We need the piece that ties a welding robot's pedestal to a concrete floor. Take the centre of its top face as datum. A closed column of 6 mm steel is welded on there. Its outline is an octagon: wide faces at ±232 mm in x and y, and corner faces that run from (232, 177) to (177, 232) and likewise in the other quarters. The inside of the column must be able to vent.

The robot weighs 390 kg in all and can put 5,000 N m of overturning moment on the floor, in any direction. Customers' floors are uneven, so the fitter must be able to level the pedestal before fixing it down. The plot is 700 × 700 mm. The shop is dry but full of spatter. 1,000 a year.

Overturning and levelling decide this piece. I use a 630 mm square of 25 mm S235, laser-cut, which welds readily to the column and is painted with it.

Four M20 anchors go through 22 mm holes at (±282, ±270), near the corners, where their lever is long. Even if one corner took the whole moment over the 781 mm diagonal, its anchor would pull only 5,000 / 0.78 = 6.4 kN. That anchor stands 101 mm outside the column's corner face. Over a 200 mm wide strip the plate then sees 6,400 × 101 / 20,800 = 31 MPa, which is low for S235.

Four M16 threads right through the plate, at (±245, ±232), take levelling screws. They lie 48 mm outside the column, where a spanner reaches them. Once the pedestal is level, the fitter packs the gap beside each anchor with steel shims, backs the screws off, and only then tightens the anchors. Otherwise their preload would bend the corners down over the screws, which stand 53 mm further in, and drive the screws' tips into the concrete. A 120 mm hole in the middle vents the column. The corners are rounded to 45 mm.

CAD program (FreeCAD, mm):

```python
"""Pedestal foot. z points up; the origin is at the top of the pedestal, 535 mm above the centre of the foot's top face."""

import FreeCAD as App
import Part
from FreeCAD import Vector

Z = Vector(0, 0, 1)
PEDESTAL_HEIGHT = 560
CLEARANCE = {4: 4.5, 5: 5.5, 6: 6.6, 8: 9, 10: 11, 12: 13.5, 16: 17.5, 20: 22}


def grid_of(xs, ys, zs):
    return [Vector(x, y, z) for x in xs for y in ys for z in zs]


FOOT_SIDE, FOOT_THICK, FOOT_CORNER = 630, 25, 45
PEDESTAL_VENT = 120
FOOT_TOP = FOOT_THICK - PEDESTAL_HEIGHT
ANCHORS = grid_of((-282, 282), (-270, 270), [-PEDESTAL_HEIGHT])
LEVELLERS = grid_of((-245, 245), (-232, 232), [FOOT_TOP])


def drilled(spots, way, d, depth):
    return [Part.makeCylinder(d / 2, depth, p, way) for p in spots]


blank = Part.makeBox(FOOT_SIDE, FOOT_SIDE, FOOT_THICK, Vector(-FOOT_SIDE / 2, -FOOT_SIDE / 2, -PEDESTAL_HEIGHT))
corners = [e for e in blank.Edges if e.BoundBox.ZLength > FOOT_THICK / 2]
foot = blank.makeFillet(FOOT_CORNER, corners)

holes = drilled([Vector(0, 0, -PEDESTAL_HEIGHT)], Z, PEDESTAL_VENT, FOOT_THICK + 0.5)
holes += drilled(ANCHORS, Z, CLEARANCE[20], FOOT_THICK + 0.5)
holes += drilled(LEVELLERS, -Z, 16, FOOT_THICK + 0.5)

result = foot.cut(holes)
Part.show(result)
```
